We need the link between a spray gun's needle and its valve ball, 20,000 a year. Take the ball's centre, valve shut, as datum and measure back along the axis.

The ball is carbide, 4.5 mm. The seat's flat face lies 1.38 mm in front of the datum and must not be touched. Ball and link sit in a 7 mm bore that ends 18.3 mm behind the datum and opens into an 11 mm chamber. Paint comes forward past the link to a 2.5 mm seat bore.

A spring, 10.2 mm outside and 6.6 mm inside, pushes forward on the link at 21.1 mm with 114 to 159 N. The needle is a hard 1.6 mm wire whose front end lies at 22.6 mm. It pulls the link back 2.2 mm with up to 260 N. Paint holds the ball on its seat with 197 N at 248 bar and 296 N at proof, and the link has to lift it against that.

Carbide can't be threaded or welded here, so the ball is crimped in. The pocket's lip reaches 1 mm past the ball's centre, where the ball has narrowed by 2.25 − √(2.25² − 1²) = 0.23 mm a side. Closed over, it should hold about 530 N, which a pull-out test must confirm. It stays 0.38 mm off the seat's face.

The head is turned from 303 stainless, soft enough to crimp at both ends. Its 5.9 mm stem leaves 11 mm² in the 7 mm bore, over twice the seat's area. A 9.5 mm flange takes the spring. It sits in the wide chamber, 1.3 mm behind the narrow bore, and a 6.3 mm spigot centres the coil. Behind that, a sleeve of 3.4 mm, 6 mm long, is crimped on the wire.

The model, in FreeCAD:

```python
"""Needle head. z runs back along the axis from the lip's front edge, so the ball's centre, the brief's datum, lies at z = 1."""

import FreeCAD as App
import Part
from FreeCAD import Vector
from math import sqrt

GLAND_L = 45.5
STRAP_T = 1.2
GASKET_T = 1.5
DIFFUSER_NECK, DIFFUSER_HEX_L = 3, 5.5
DIFFUSER_THREAD_L = 13.5
SEAT_FLOOR = 18
SEAT_L = 3
SEAT_CONE = 3.6
SEAT_WASHER_T = 0.8
BALL_D = 4.5
NEEDLE_D, CRIMP_D, CRIMP_L, HEAD_D, HEAD_LIP, FLANGE_T = 1.6, 3.4, 6, 5.9, 1, 1.5  # the lip is crimped over the ball, and lifts it against the paint
VALVE_SPRING = dict(wire=1.8, outer=10.2, active_coils=7.5, free_length=28, fitted_length=22.5)  # 114 N against 50 N of paint pushing the 1.6 mm needle out and 28 N of drag in its packing
HEAD_FLANGE_D, SPRING_SPIGOT, RAM_L = 9.5, 6.3, 2.5
PACKING_L = 2
BACKING_T = 2
EYE_X = -GASKET_T - STRAP_T
DIFFUSER_HEX_Z = DIFFUSER_THREAD_L + DIFFUSER_NECK
DIFFUSER_STEP_Z = DIFFUSER_HEX_Z + DIFFUSER_HEX_L
DIFFUSER_X = EYE_X - DIFFUSER_STEP_Z
SEAT_X = DIFFUSER_X + SEAT_FLOOR - SEAT_WASHER_T - SEAT_L
BALL_X = SEAT_X + SEAT_L - SEAT_CONE / 2 + BALL_D / sqrt(2)
HEAD_X = BALL_X - HEAD_LIP
PACKING_X = GLAND_L - BACKING_T - PACKING_L
SPRING_X = PACKING_X - RAM_L - FLANGE_T - VALVE_SPRING["fitted_length"]
HEAD_FLANGE_Z = SPRING_X - HEAD_X


def edge_height(edge):
    return edge.CenterOfMass.z


body = Part.makeCylinder(HEAD_D / 2, HEAD_FLANGE_Z - FLANGE_T)
body = body.makeChamfer(0.3, [min(body.Edges, key=edge_height)])

flange = Part.makeCylinder(HEAD_FLANGE_D / 2, FLANGE_T, Vector(0, 0, HEAD_FLANGE_Z - FLANGE_T))

spigot = Part.makeCylinder(SPRING_SPIGOT / 2, FLANGE_T, Vector(0, 0, HEAD_FLANGE_Z))
spigot = spigot.makeChamfer(0.3, [max(spigot.Edges, key=edge_height)])

crimp_z = HEAD_FLANGE_Z + FLANGE_T
crimp = Part.makeCylinder(CRIMP_D / 2, CRIMP_L, Vector(0, 0, crimp_z))
crimp = crimp.makeChamfer(0.2, [max(crimp.Edges, key=edge_height)])

ball_hole = Part.makeCylinder(BALL_D / 2, HEAD_LIP + BALL_D / 2)
needle_hole = Part.makeCylinder(NEEDLE_D / 2, CRIMP_L, Vector(0, 0, crimp_z))

head = body.multiFuse([flange, spigot, crimp]).removeSplitter()
head = head.cut(ball_hole).cut(needle_hole)

result = head
Part.show(result)
```
